The output ring of a strain wave gear meshes with a fixed flexible gear and turns two teeth for each turn of the cam, passing on 102 N m in either direction. That gear has 200 teeth of module 0.25, a 50.8 mm tip circle and flanks at 20°; the cam lifts it by 0.255 mm into mesh, and its teeth run from 1 mm behind to 7.5 mm ahead of the datum, the front face of the output bearing's inner ring. The bearing's ring is 70 mm across, with a 54 H6 bore, a 54×1 O-ring in its face and 24 M3 threads on a 62 mm circle. Sixteen, from 0°, are for the load's screws and four, from 33.75°, for an output plate, which has a 70 mm skirt 2 mm deep, a 53×1 O-ring and, at 56.25°, a 2.03 mm hole that slips over a 2 mm dowel pressed into the output ring. The four from 78.75° are free. Greased; 400 a year.

With 202 teeth against 200, each cam turn moves the ring by two. Ductile iron is chosen because it runs well against a steel gear. The ring is turned from bar, with pilot, seat and tip circle in one chucking so that the teeth run true to the bearing. It is then drilled, broached and blackened.

It is 8 mm thick, which covers the mating teeth to past their front end. The tip circle is 50.74 mm: the lifted gear reaches 51.31 mm, so the teeth engage 0.285 mm deep. A cone at the rear leads them in at assembly.

The pilot is 53.995 mm, +0.02 / 0, and 2 mm long. The outside is 69.92 mm, free in the plate's skirt.

Four counterbored screws use the free threads and hold the ring to the bearing before the plate goes on. Their 6 mm seats stay 2.2 mm clear of the tooth roots, and both O-rings seal inside all the holes.

The part in CadQuery (millimetres):

```python
"""Circular spline."""

import math
import cadquery as cq

EDGE = 0.5  # outside edges and lead-ins
BREAK = 0.3  # small edges
SPIGOT_PLAY = 0.08
GEAR_PLAY = 0.005
CLEAR = {2.5: 2.9, 3: 3.4}
DRILL_POINT = 140
SPLINE_SEAT_D = 6
M3_SEAT_DEPTH = 3.2
Z_RING = 20.5  # front of the output bearing
Z_PLATE = 28.5  # front of the circular spline
DOWEL_D = 2
DOWEL_L = 6
OUTPUT_PCD = 62
OUTPUT_HOLES = 16
OUTPUT_HOLE_D = 3.5
PLATE_SCREWS, PLATE_SCREW_ANGLE = 4, 1.5 * 360 / OUTPUT_HOLES  # midway between two holes
SPLINE_SCREW_ANGLE = PLATE_SCREW_ANGLE + 180 / PLATE_SCREWS
PLATE_DOWEL_ANGLE = PLATE_SCREW_ANGLE + 360 / OUTPUT_HOLES
SPLINE_D = 70
MODULE, FLEX_TEETH, SPLINE_TEETH = 0.25, 200, 202
FLEX_FLANK, FLEX_ROOT_R, TOOTH_H = 20, 0.17, 0.4  # a flank's angle to the middle of its tooth space
WAVE = MODULE * (SPLINE_TEETH - FLEX_TEETH) / 2  # the flexible gear's lift that the teeth are laid out for
ROOT_CLEARANCE, BACKLASH = 0.12, 0.01  # at that lift; the cam's rise closes the backlash
FLEX_ROOT_D = MODULE * FLEX_TEETH
FLEX_TIP_D = FLEX_ROOT_D + 2 * TOOTH_H
SPLINE_TIP_D = FLEX_ROOT_D + 2 * (WAVE + ROOT_CLEARANCE)
INNER_BORE, SPLINE_PILOT_L, SPLINE_RELIEF_D = 54, 2, 52
CAM_ANGLE = 90
SPLINE_T = Z_PLATE - Z_RING
SPLINE_R = (SPLINE_D - SPIGOT_PLAY) / 2
PILOT_R = (INNER_BORE - GEAR_PLAY) / 2
SPLINE_OUTSIDE = [
    (SPLINE_R - EDGE, SPLINE_T),
    (SPLINE_R, SPLINE_T - EDGE),
    (SPLINE_R, BREAK),
    (SPLINE_R - BREAK, 0),
    (PILOT_R, 0),
    (PILOT_R, BREAK - SPLINE_PILOT_L),
    (PILOT_R - BREAK, -SPLINE_PILOT_L),
]
SPLINE_INSIDE = [
    (SPLINE_TIP_D / 2, SPLINE_T),
    (SPLINE_TIP_D / 2, EDGE),
    (SPLINE_RELIEF_D / 2, 0),
    (SPLINE_RELIEF_D / 2, BREAK - SPLINE_PILOT_L),
    (SPLINE_RELIEF_D / 2 + BREAK, -SPLINE_PILOT_L),
]  # the cone leads the teeth in


def polar(radius, angle):
    return radius * math.cos(math.radians(angle)), radius * math.sin(math.radians(angle))


def bolt_circle(pcd, count, angle=0):
    return [polar(pcd / 2, angle + 360 * k / count) for k in range(count)]


def turned(points):
    """A turned piece from its half section, revolved about Z."""
    return cq.Workplane("XZ").polyline(points).close().revolve(360, (0, 0), (0, 1))


def point_length(d):
    return d / 2 / math.tan(math.radians(DRILL_POINT / 2))


def dowel_hole():
    """A reamed blind hole for half a dowel, down from the origin; the dowel stands on its floor."""
    depth = DOWEL_L / 2
    drill_d = DOWEL_D - 0.2
    return turned([
        (0, 0),
        (DOWEL_D / 2, 0),
        (DOWEL_D / 2, -depth),
        (drill_d / 2, -depth),
        (drill_d / 2, -depth - 1),
        (0, -depth - 1 - point_length(drill_d)),
    ])


def tooth_space(root_d, root_r, flank, side):
    """One tooth space on +X: its mouth, the end of its round root, the root's middle, and back. side is 1 on an outer, -1 on an inner gear."""
    a, depth = math.radians(flank), 1.5 * TOOTH_H
    half = [(h, (root_r + (h - root_r) * math.sin(a)) / math.cos(a)) for h in (depth, root_r * (1 - math.sin(a)))]
    return [(root_d / 2 + side * h, y) for h, y in (*half, (0, 0), *((h, -y) for h, y in half[::-1]))]


FLEX_SPACE = tooth_space(FLEX_ROOT_D, FLEX_ROOT_R, FLEX_FLANK, 1)
FLEX_LAND = math.pi * FLEX_TIP_D / FLEX_TEETH - 2 * (FLEX_SPACE[1][1] + (FLEX_TIP_D / 2 - FLEX_SPACE[1][0]) * math.tan(math.radians(FLEX_FLANK)))
SPLINE_FLANK = FLEX_FLANK - 180 / FLEX_TEETH
SPLINE_ROOT_R = (FLEX_LAND + BACKLASH) / 2 / math.cos(math.radians(SPLINE_FLANK))
SPLINE_ROOT_D = FLEX_TIP_D + 2 * (WAVE + SPLINE_ROOT_R * (1 - math.sin(math.radians(SPLINE_FLANK))))
SPLINE_SPACE = tooth_space(SPLINE_ROOT_D, SPLINE_ROOT_R, SPLINE_FLANK, -1)
SPLINE_SPACE_ANGLE = CAM_ANGLE
LOAD_HOLES = bolt_circle(OUTPUT_PCD, OUTPUT_HOLES)
PLATE_HOLES = bolt_circle(OUTPUT_PCD, PLATE_SCREWS, PLATE_SCREW_ANGLE)
SPLINE_HOLES = bolt_circle(OUTPUT_PCD, PLATE_SCREWS, SPLINE_SCREW_ANGLE)
PLATE_DOWEL = polar(OUTPUT_PCD / 2, PLATE_DOWEL_ANGLE)

spline = (
    turned([*SPLINE_OUTSIDE, *reversed(SPLINE_INSIDE)])
    .faces(">Z")
    .workplane(origin=(0, 0, SPLINE_T))
    .pushPoints(LOAD_HOLES)
    .hole(OUTPUT_HOLE_D)
    .pushPoints(PLATE_HOLES)
    .hole(CLEAR[3])
    .pushPoints(SPLINE_HOLES)
    .cboreHole(CLEAR[3], SPLINE_SEAT_D, M3_SEAT_DEPTH)
    .cut(dowel_hole().translate((*PLATE_DOWEL, SPLINE_T)))
)

space = (
    cq.Workplane("XY")
    .moveTo(*SPLINE_SPACE[0])
    .lineTo(*SPLINE_SPACE[1])
    .threePointArc(SPLINE_SPACE[2], SPLINE_SPACE[3])
    .lineTo(*SPLINE_SPACE[4])
    .close()
    .extrude(SPLINE_T)
    .val()
)
spaces = (
    cq.Workplane("XY")
    .polarArray(0, SPLINE_SPACE_ANGLE, 360, SPLINE_TEETH)
    .eachpoint(lambda loc: space.moved(loc))
)

result = spline.cut(spaces)
```
